Inside a humanoid's soft-skinned forearm, a frame hangs from the twist drive and carries the hand, the wrist servo and a circuit board. All heights are below the elbow axis: the drive's output faces down at 86 mm, with a 10 mm spigot and, on an 18 mm circle, four M3 threads and a 3 mm dowel; an elbow cover leaves 37 mm clear round the frame down to 103 mm; the skin, 1.8 mm thick, is clamped from 104 to 112 mm by a ring of 58.6 mm bore and narrows to an oval of about 34 × 47 mm inside at 237 mm; the wrist's 4 mm pin, 30 mm long, lies at 250 mm, with the hand's 18.3 mm hub in its middle. The servo (35 × 15 mm, lug holes 42 mm apart) has its shaft at 188 mm and the 34 × 56 mm board its centre at 145 mm; a handshake puts 35 N on the palm at 320 mm, and 80 frames are needed a year. Two printed covers, 2 mm thick, carry the skin along the frame's open sides, each held by a 2.2 mm tapping screw at 226 mm on a seat 12 mm off the middle. The servo's link swings the hand 35° each way from a rest bent 20° back, by a lever 10 mm off the pin; the hand's own skin is bonded to the forearm's at 237 mm, where five leads of 1.2 mm pass to the fingers.

The skin's shape, the servo and the board leave no straight billet to cut from, so I print the frame in PA12. It is an H beam: a 5 mm web carries servo and board, and the flanges follow the skin.

- **Top:** a 5 mm flange on a hollow neck, 30 mm outside and 25.5 mm inside, stays inside the 37 mm left by the elbow cover. The handshake bends the neck with 35 N × 229 mm = 8 N m, or 6 MPa. Steel sleeves stand under the flange's screws.
- **Skin seat:** 55.7 mm across. With the 58.6 mm ring it leaves 1.45 mm for 1.8 mm of skin, a squeeze of a fifth.
- **Screw access:** four straight 6 mm ways run from the wrist to the flange screws.
- **Wrist:** two ears, from 10 to 15 mm off the middle, stand outside those ways. Their seats are reamed in one pass to 5.55 mm, so that both lined bronze bushes lie in line.

The model, in CadQuery:

```python
"""Forearm frame. An H beam whose flanges follow the skin. A straight way runs from the wrist to each screw on the twist drive;
the wrist's two bushed ears stand outside these ways."""

import math
import cadquery as cq

SIDES = 1, -1
FAR = 400  # reach of a cutting body
FOREARM = 250
WRIST_SWING = 35
SMALL_PILOT_D = 1.7
BOND = 0.05
OUT_PCD, OUT_SCREW, PLATE = 18, 3, 5  # the twist drive's output screws and plate
HEAD_ROOM = 4
SPIGOT_D = 10
SLEEVE_BUSH = 3.2, 4.5, 5, 6.4, 1  # under each screw in a nylon flange: bore, outside, length, flange, its thickness
BRACKET_T = 5
ELBOW_REACH = 77
HAND_BOARD_HOLES = [(0, 24), (0, -24)]
STRETCH = 0.4
WRIST_SERVO = dict(length=35, width=15, above=8, axis=9, holes=42)
LEVER_T = 3
HAND_SKIN, WRIST_SEAM = 1.8, 13
SLEEVE = [(-104, -29.5, 29.5, -29.5, 29.5, 2, 2), (-130, -28.5, 28.5, -29.5, 29.5, 2, 2), (-170, -24, 24, -28, 28, 2.2, 2.2), (-210, -20, 20, -25.5, 25.5, 2.4, 2.4),
          (-245, -18.5, 18.5, -25.5, 25.5, 2.6, 2.6), (-263, -20, 17, -29, 28, 2.6, 2.6), (-285, -21, 15, -36, 36, 2.9, 2.9), (-315, -16, 13.5, -40, 40, 3.2, 3.2),
          (-336, -14, 13, -40, 39, 3.2, 3.2), (-348, -11, 10, -38, 31, 3, 2.6), (-355, -6, 5, -31, 18, 2.4, 2.2)]
WRIST_SERVO_Z = -188
WRIST_LEVER = 10
HAND_BOARD_Z = -145
SKIN_SEAT = (-104, -112)
WRIST_EAR, WRIST_EAR_D, WRIST_EAR_W, WRIST_BUSH = (10, 15), 11, 8.4, (4.04, 5.5, 5, 9, 0.75)  # the ear's faces; bore, outside, length, flange, its thickness
LINK_WAY = (4.4, 12.2)  # its slot in the collar, from the middle


def rod(d, x, z, y0, y1):
    """A cylinder along y."""
    return cq.Workplane("XZ", origin=(x, y0, z)).circle(d / 2).extrude(y0 - y1)


def block(x0, x1, y0, y1, z0, z1):
    corner = (min(x0, x1), min(y0, y1), min(z0, z1))
    return cq.Workplane("XY", origin=corner).box(abs(x1 - x0), abs(y1 - y0), abs(z1 - z0), centered=False)


def prism(outline, plane, reach=FAR):
    """An outline on a plane, extruded by `reach` to each side of it."""
    return cq.Workplane(plane).workplane(offset=-reach).polyline(outline).close().extrude(2 * reach)


def both(half):
    """Half an outline and its mirror image, as one loop."""
    return [*half, *((-u, v) for u, v in reversed(half))]


def upright_holes(d, spots, z0, z1):
    return cq.Workplane("XY", origin=(0, 0, z0)).pushPoints(spots).circle(d / 2).extrude(z1 - z0)


def circle_of(pcd, count=4, start=45):
    return [(pcd / 2 * math.cos(a := math.radians(start + 360 * k / count)), pcd / 2 * math.sin(a)) for k in range(count)]


def eased(rows, step=14):
    """Rows at even steps, on curves that pass through the given ones and never overshoot them."""
    spans = [math.hypot(b[0] - a[0], max(abs(v - u) for u, v in zip(a[1:], b[1:]))) for a, b in zip(rows, rows[1:])]
    rates = [[(v - u) / h for u, v in zip(a, b)] for a, b, h in zip(rows, rows[1:], spans)]
    slopes = [rates[0], *([2 * p * q / (p + q) if p * q > 0 else 0 for p, q in zip(a, b)] for a, b in zip(rates, rates[1:])), rates[-1]]
    count, out = max(round(sum(spans) / step), 6), []
    for i in range(count + 1):
        s, k = i * sum(spans) / count, 0
        while k < len(spans) - 1 and s > spans[k]:
            s, k = s - spans[k], k + 1
        t, h = s / spans[k], spans[k]
        out.append([(1 + 2 * t) * (1 - t) ** 2 * a + t * (1 - t) ** 2 * h * p + t * t * (3 - 2 * t) * b + t * t * (t - 1) * h * q
                    for a, b, p, q in zip(rows[k], rows[k + 1], slopes[k], slopes[k + 1])])
    return out


def oval(z, x0, x1, y0, y1, front=2, back=2, count=24, start=3):
    """Points round one row: fullness 2 is an ellipse, less is keeled, more is squarer."""
    points = []
    for k in range(count):
        c, s = math.cos(a := 2 * math.pi * (k + start) / count), math.sin(a)
        n = back if s > 0 else front
        r = (abs(c) ** n + abs(s) ** n) ** (-1 / n)
        points.append(cq.Vector((x0 + x1) / 2 + (x1 - x0) / 2 * c * r, (y0 + y1) / 2 + (y1 - y0) / 2 * s * r, z))
    return points


def sunk(grid, depth, most=2.2):
    """Level sections, each point moved in so that the new surface lies `depth` under the old."""
    out = []
    for k, ring in enumerate(grid):
        below, above, moved = grid[max(k - 1, 0)], grid[min(k + 1, len(grid) - 1)], []
        for i, p in enumerate(ring):
            normal = (ring[(i + 1) % len(ring)] - ring[i - 1]).cross(above[i] - below[i]).normalized()
            level = cq.Vector(normal.x, normal.y, 0)
            moved.append(p - level.normalized() * (depth * min(1 / level.Length, most)))
        out.append(moved)
    return out


def lofted(grid):
    """A smooth solid through rings of points."""
    sections = [cq.Wire.assembleEdges([cq.Edge.makeSpline(ring, periodic=True, parameters=list(range(len(ring) + 1)))]) for ring in grid]
    return cq.Workplane(obj=cq.Solid.makeLoft(sections))


WRIST_WEB, WRIST_ROOT, WRIST_HUB, LEVER_BOSS_D = 2.5, 6, WRIST_EAR[0] - WRIST_BUSH[-1] - 0.1, 10
FOREARM_BEAM = [(20, SKIN_SEAT[1] + 2), (17.5, -173), (14.5, -200), (14, WRIST_SEAM - FOREARM)]  # half width between its flanges, z
FLANGE_EDGE = [(18.5, SKIN_SEAT[1]), (17, -140), (15, -173), (15, -200), (14, WRIST_SEAM - FOREARM)]  # half width over their lands, z
COVER_T = 2
COVER_SCREW = -226
COVER_SEAT = 12
COVER_LAP = 4
DRIVER_WAY_D = 6
WRIST_HORN = WRIST_WEB + WRIST_SERVO["above"] + 1
WRIST_SERVO_AT = cq.Plane(origin=(0, WRIST_WEB, WRIST_SERVO_Z), xDir=(1, 0, 0), normal=(0, 1, 0))
HAND_BOARD_AT = cq.Plane(origin=(0, -WRIST_WEB - 3, HAND_BOARD_Z), xDir=(1, 0, 0), normal=(0, -1, 0))
FOREARM_TOP = -ELBOW_REACH - PLATE - HEAD_ROOM


def layer(z0, z1):
    return block(-FAR, FAR, -FAR, FAR, z0, z1)


def swung(radius, angle):
    return radius * math.sin(math.radians(angle)), radius * math.cos(math.radians(angle))


def glove(depth):
    """Forearm and palm as left ones."""
    grid = sunk([oval(*row) for row in eased(SLEEVE[::-1], 12)], depth)
    return lofted(grid[math.ceil(depth / 2):])


seat_d, (top, foot), seam = 2 * (SLEEVE[0][2] - HAND_SKIN) + 0.3, SKIN_SEAT, WRIST_SEAM - FOREARM
profile = [(0, FOREARM_TOP), (30, FOREARM_TOP), (30, top - 1), (seat_d - 1, top - 1), (seat_d, top - 2), (seat_d, foot + 1), (seat_d - 2, foot), (25.5, foot),
           (25.5, FOREARM_TOP - BRACKET_T), (0, FOREARM_TOP - BRACKET_T)]  # diameter, z
frame = cq.Workplane("XZ").polyline([(d / 2, z) for d, z in profile]).close().revolve(360, (0, 0, 0), (0, 1, 0))

# flanges and web
flanges = (
    glove(HAND_SKIN + 0.1)
    .intersect(prism(both(FLANGE_EDGE), "YZ").union(layer(foot, foot + 1.5)))
    .cut(prism(both(FOREARM_BEAM), "XZ"))
    .cut(layer(-FAR, seam + 1))
)
frame = frame.union(flanges).union(prism(both([(x + 1, z) for x, z in FOREARM_BEAM]), "XZ", WRIST_WEB))

# root and rib behind the collar
frame = (
    frame
    .union(block(-13, 13, -WRIST_ROOT, WRIST_ROOT, seam - 3, seam + 9))
    .union(block(-3, 3, 0.3 - COVER_SEAT, COVER_SEAT - 0.3, seam, COVER_SCREW))
)

# the covers' seats
cover_seat = glove(HAND_SKIN + COVER_T + 0.1).intersect(layer(foot - COVER_LAP, foot + 0.5)).cut(upright_holes(47, [(0, 0)], -FAR, 0))
frame = frame.union(cover_seat).union(rod(6, 0, COVER_SCREW, -COVER_SEAT, COVER_SEAT))

collar = glove(HAND_SKIN - STRETCH).intersect(layer(seam - 3, seam + 3))  # the skins are bonded together over it
collar = collar.cut(prism(both([(4, -21.4), (6.5, -15.6)]), "XY").edges("|Z").fillet(1))  # ways for the leads and the link
for s in SIDES:
    collar = collar.cut(block(s * LINK_WAY[0], s * LINK_WAY[1], WRIST_HORN + LEVER_T - 0.5, 30, -FAR, 0))
frame = frame.union(collar)

for y0, y1 in (WRIST_EAR, [-y for y in reversed(WRIST_EAR)]):
    frame = (
        frame
        .union(rod(WRIST_EAR_D, 0, -FOREARM, y0, y1))
        .union(block(-WRIST_EAR_W / 2, WRIST_EAR_W / 2, y0, y1, -FOREARM, seam))
    )

# room for the palm's lever
high, out = swung(WRIST_LEVER, WRIST_SWING)
for s in SIDES:
    frame = frame.cut(rod(LEVER_BOSS_D + 1.5, s * out, high - FOREARM, -WRIST_HUB - 0.4, WRIST_HUB + 0.4))

frame = frame.union(cq.Workplane(HAND_BOARD_AT).pushPoints(HAND_BOARD_HOLES).circle(3).extrude(-4))

# the drive's spigot, its screws in their steel sleeves and its dowel
for d, spots in [(SPIGOT_D + 0.15, [(0, 0)]), (SLEEVE_BUSH[1] + BOND, circle_of(OUT_PCD)), (OUT_SCREW + BOND, [(0, OUT_PCD / 2)])]:
    frame = frame.cut(upright_holes(d, spots, FOREARM_TOP - BRACKET_T, FOREARM_TOP))

# the servo's window in the web, and its screws
servo_window = (
    cq.Workplane(WRIST_SERVO_AT)
    .workplane(offset=-5.5)
    .center(0, WRIST_SERVO["axis"])
    .rect(WRIST_SERVO["width"] + 0.4, WRIST_SERVO["length"] + 0.4)
    .pushPoints([(0, s * WRIST_SERVO["holes"] / 2) for s in SIDES])
    .circle(SMALL_PILOT_D / 2)
    .extrude(6.5)
)
frame = frame.cut(servo_window)

frame = (
    frame
    .cut(rod(WRIST_BUSH[1] + BOND, 0, -FOREARM, -20, 20))
    .cut(cq.Workplane(HAND_BOARD_AT).pushPoints(HAND_BOARD_HOLES).circle(SMALL_PILOT_D / 2).extrude(-9))
    .cut(upright_holes(7, [(0, -19.5)], top - (foot - top + 18), top))
    .cut(upright_holes(DRIVER_WAY_D, circle_of(OUT_PCD), -FAR, foot))
    .cut(rod(SMALL_PILOT_D, 0, COVER_SCREW, COVER_SEAT - 8, COVER_SEAT))
    .cut(rod(SMALL_PILOT_D, 0, COVER_SCREW, -COVER_SEAT, 8 - COVER_SEAT))
)

result = frame
```
